A drone's camera turret is lowered through a hole in a soft foam belly hatch, and the hole's edge needs a lining that survives knocks and grit; 150 are needed a year. Take the turret's pan axis as datum, with height zero at the underside of its carriage when lowered. The hole in the hatch runs from 45.6 mm behind the axis to 72.6 mm ahead and is 85.2 mm wide, with corner radii of 33.6 mm in front and 13.6 mm behind; the belly's outside lies 8 mm below zero at the rear edge and 19 mm at the front, the turret's head sweeps a radius of 38.6 mm, and the carriage reaches 38.9 mm to each side and 38 mm back, or 35 mm at its corners. Round each rear corner of the hole the belly is dipped by 1 mm, from 12 to 48 mm behind the axis and from 31 to 53 mm to the side.

The lining has to fill the hole's edge without taking the turret's room. Its outside follows the hole with 0.1 mm for glue. A wall of 1.5 mm then leaves an opening 82 mm wide, and the head passes with 41 - 38.6 = 2.4 mm on each side.

The top edge stops 1 mm below the lowered carriage. At the rear corners, where the carriage comes nearest, about 1.9 mm stays free between them.

The lower edge is cut to the belly's own curve, so that nothing stands out to catch stubble. That makes the ring about 7 mm high behind and 18 mm in front. In the two dips an edge on that curve would stand 1 mm proud of the foam, so it is cut 1 mm higher there, to the floor of the dips. That still leaves the ring at least 5 mm high. Such a curved, thin ring suits sintered nylon: it needs no mould at 150 a year, and it is far tougher than the foam edge that it covers.

CAD program (FreeCAD, mm):

```python
"""Surround. X points forward; the turret's pan axis stands at x = 51, and the brief's height zero is z = -11."""

import math
import FreeCAD as App
import Part
from FreeCAD import Vector

BODY_ROWS = [(-615, 9, 51, 147, 4, 4), (-520, 22, 35, 161, 3.6, 3.8), (-420, 37, 15, 171, 3.2, 3.6), (-330, 56, 2, 173, 3, 3.6), (-200, 77, -8, 170, 3, 3.6), (-60, 91, -15, 166, 3, 3.6), (80, 94, -25, 160, 3, 3.6),
             (200, 93, -41, 148, 3, 3.6), (300, 90, -48, 121, 3, 3.6), (400, 75, -50, 78, 2.6, 3), (460, 54, -47, 44, 2.3, 2.5), (490, 38, -40, 20, 2.2, 2.2)]
WAIST = 0.45  # height of the widest line
OPENING_X, OPENING_W, SURROUND_T = (7, 122), 82, 1.5  # the turret's head passes at every pan and tilt
CORNER_DIP, CORNER_DIP_AT = (36, 22, 1), (21, 42)  # the belly's dips at the opening's rear corners: length, width and depth; x and y


def row_at(rows, s):
    """The row at s, on curves that pass through the given rows and never overshoot them."""
    steps = [b[0] - a[0] for a, b in zip(rows, rows[1:])]
    rates = [[(v - u) / h for u, v in zip(a, b)] for a, b, h in zip(rows, rows[1:], steps)]
    slopes = [rates[0], *([2 * p * q / (p + q) if p * q > 0 else 0 for p, q in zip(a, b)] for a, b in zip(rates, rates[1:])), rates[-1]]
    k = max(0, min(sum(r[0] <= s for r in rows) - 1, len(steps) - 1))
    t, h = (s - rows[k][0]) / steps[k], steps[k]
    return [(1 + 2 * t) * (1 - t) ** 2 * a + t * (1 - t) ** 2 * h * p + t * t * (3 - 2 * t) * b + t * t * (t - 1) * h * q for a, b, p, q in zip(rows[k], rows[k + 1], slopes[k], slopes[k + 1])]


def even(rows, count):
    return [row_at(rows, rows[0][0] + i * (rows[-1][0] - rows[0][0]) / (count - 1)) for i in range(count)]


def spline(points, start, end, knots):
    """The cubic spline through the points at evenly spaced knots, with the given end derivatives."""
    step = knots[1] - knots[0]
    first, last = points[0] + start * (step / 3), points[-1] - end * (step / 3)
    poles = [p * 6 for p in points[1:-1]]
    poles[0] = poles[0] - first * 1.5
    poles[-1] = poles[-1] - last * 1.5
    diagonal = [3.5] + [4.0] * (len(poles) - 2) + [3.5]
    for k in range(1, len(poles)):
        poles[k] = poles[k] - poles[k - 1] * (1 / diagonal[k - 1])
        diagonal[k] -= 1 / diagonal[k - 1]
    poles[-1] = poles[-1] * (1 / diagonal[-1])
    for k in range(len(poles) - 2, -1, -1):
        poles[k] = (poles[k] - poles[k + 1]) * (1 / diagonal[k])
    curve = Part.BSplineCurve()
    curve.buildFromPolesMultsKnots([points[0], first, *poles, last, points[-1]], [4] + [1] * (len(knots) - 2) + [4], knots, False, 3)
    return curve


def body_section(x, half, bottom, top, n_top, n_bottom):
    mid, turns, edges = bottom + WAIST * (top - bottom), [k * math.pi / 12 for k in range(13)], []
    for high, power in ((top - mid, n_top), (bottom - mid, n_bottom)):
        reach = [(abs(math.cos(t)) ** power + abs(math.sin(t)) ** power) ** (-1 / power) for t in turns]
        points = [Vector(x, half * r * math.cos(t), mid + high * r * math.sin(t)) for t, r in zip(turns, reach)]
        edges.append(spline(points, Vector(0, 0, high), Vector(0, 0, -high), turns).toShape())
    return Part.Wire(edges)


def body_skin(wall=0):
    rows = even(BODY_ROWS, 24)
    sections = [body_section(x, half - wall, bottom + wall, top - wall, *n) for x, half, bottom, top, *n in (rows[1:] if wall else rows)]
    return Part.makeLoft(sections, True, False, False, 8)


def opening(more, z0, z1):
    """The turret's opening, round in front."""
    length, width = OPENING_X[1] - OPENING_X[0] + 2 * more, OPENING_W + 2 * more
    rear, front = OPENING_X[0] - more, OPENING_X[1] + more
    block = Part.makeBox(length, width, z1 - z0, Vector(rear, -width / 2, z0))
    block = block.makeFillet(32 + more, [e for e in block.Edges if e.BoundBox.ZLength > 1 and e.CenterOfMass.x > front - 0.1])
    return block.makeFillet(12 + more, [e for e in block.Edges if e.BoundBox.ZLength > 1 and e.CenterOfMass.x < rear + 0.1])


def corner_dips():
    """All that lies under the floors of the belly's two dips."""
    length, width, depth = CORNER_DIP
    blocks = []
    for s in (1, -1):
        block = Part.makeBox(length, width, 60, Vector(CORNER_DIP_AT[0] - length / 2, s * CORNER_DIP_AT[1] - width / 2, -60))
        blocks.append(block.makeFillet(5, [e for e in block.Edges if e.BoundBox.ZLength > 1]))
    return blocks[0].fuse(blocks[1]).cut(body_skin(depth))


part = opening(SURROUND_T, -60, -12)
part = part.cut(opening(0, -61, 0))
part = part.common(body_skin())
part = part.cut(corner_dips())  # keeps the edge flush in the dips

result = part.removeSplitter()
Part.show(result)
```
